A 215 kg storage cabinet rolls on four castors and is steadied by two front feet. This part carries the right-hand castors and foot under the thin cabinet floor.

Measured inward from the side panel's inner face and back from the cabinet's front:
- Castors at 63.5 mm in, 45 and 455 mm back; four M8 bolts each, 64 mm across and 46 mm front to back
- Levelling foot, M16, at 173.5 mm in, 45 mm back
- Castor seat 43.5 mm below the floor's underside
- Two 25 mm square bearers under the floor end at 208.5 mm in, 42.5 and 222.5 mm back
- The floor's front seam crosses at 30 mm back and stands a little proud below
- An earthing chain hangs from the inward side, 440 mm back
- Five upright ribs of 3 mm plate are welded across the inside, 8, 95, 222.5, 405 and 492 mm back
- On uneven ground one castor briefly carries 108 kg, about 1,060 N
- Nothing above the castor seat can be reached once the floor is on; wash water must drain
- 120 a year

A channel of 3 mm 304 plate, laser-cut and folded, is welded open side up under the floor. Floor and channel then make a box, which is much stiffer than either alone.

It is 208.5 mm wide, so one piece takes castor and foot side by side, and its inner wall meets the ends of the floor bearers. The walls are 43.5 mm high and fill the space between castor seat and floor.

Because the floor closes the channel, every nut is welded in beforehand. The bottom has eight 10.5 mm holes for the collars of M8 weld nuts and one of 18.8 mm for the M16 nut. The collars centre the nuts.

The channel starts 3 mm behind the front, clear of the side panel's bend. The top of its inner wall is cut down 1.5 mm as far as 31 mm back, so that it doesn't ride on the floor's front seam. The rear end has no wall, so wash water leaves there, past the cut corners of the last rib.

CAD program (OpenSCAD, mm):

```openscad
// Right base channel. x runs outward from the cabinet's middle, and the side panel's inner face lies at 498.5;
// y runs back from the cabinet's front, and z up from the castor seat.

$fn = 96;

SHEET = 1.5;
PLATE = 3;
BEND = 2 * SHEET;  // outside radius of the side panel's bend
// DIN 929 weld nuts: the hole that takes the collar
WELD_NUT_M8 = 10.5;
WELD_NUT_M16 = 18.8;
WIDTH = 1000;
DEPTH = 500;
END_RAIL = 45;
FRAME_D = 30;
HALF = WIDTH / 2;
INNER = HALF - SHEET;
// inner wall and height of the base channels
CHANNEL_X = 290;
CHANNEL_H = END_RAIL - SHEET;
CASTOR_X = 435;
CASTOR_INSET = 45;
CASTOR_HOLES = [64, 46];
CASTOR_BOLTS = [
    for (y = [CASTOR_INSET, DEPTH - CASTOR_INSET], i = [-1, 1], j = [-1, 1])
        [CASTOR_X + i * CASTOR_HOLES[0] / 2, y + j * CASTOR_HOLES[1] / 2]
];
FOOT_X = 325;
FOOT_Y = 45;
eps = 0.01;


// A rectangle with its two lower corners rounded.
module trough(x0, x1, y0, y1, r) {
    hull() {
        for (x = [x0 + r, x1 - r])
            translate([x, y0 + r]) circle(r);
        translate([x0, y0 + r]) square([x1 - x0, y1 - y0 - r]);
    }
}

// The section of the channel, a sheet with two square bends.
module section() {
    difference() {
        trough(CHANNEL_X, INNER, 0, CHANNEL_H, 2 * PLATE);
        trough(CHANNEL_X + PLATE, INNER - PLATE, PLATE, CHANNEL_H + eps, PLATE);
    }
}

module hole(p, d) {
    translate([p[0], p[1], -eps]) cylinder(d = d, h = PLATE + 2 * eps);
}

module channel() {
    difference() {
        translate([0, DEPTH, 0])
            rotate([90, 0, 0])
                linear_extrude(DEPTH - BEND) section();

        // clears the seam of rail and floor
        translate([CHANNEL_X - eps, 0, CHANNEL_H - SHEET])
            cube([PLATE + 2 * eps, FRAME_D + 1, SHEET + eps]);

        for (p = CASTOR_BOLTS)
            hole(p, WELD_NUT_M8);
        hole([FOOT_X, FOOT_Y], WELD_NUT_M16);
    }
}

channel();
```
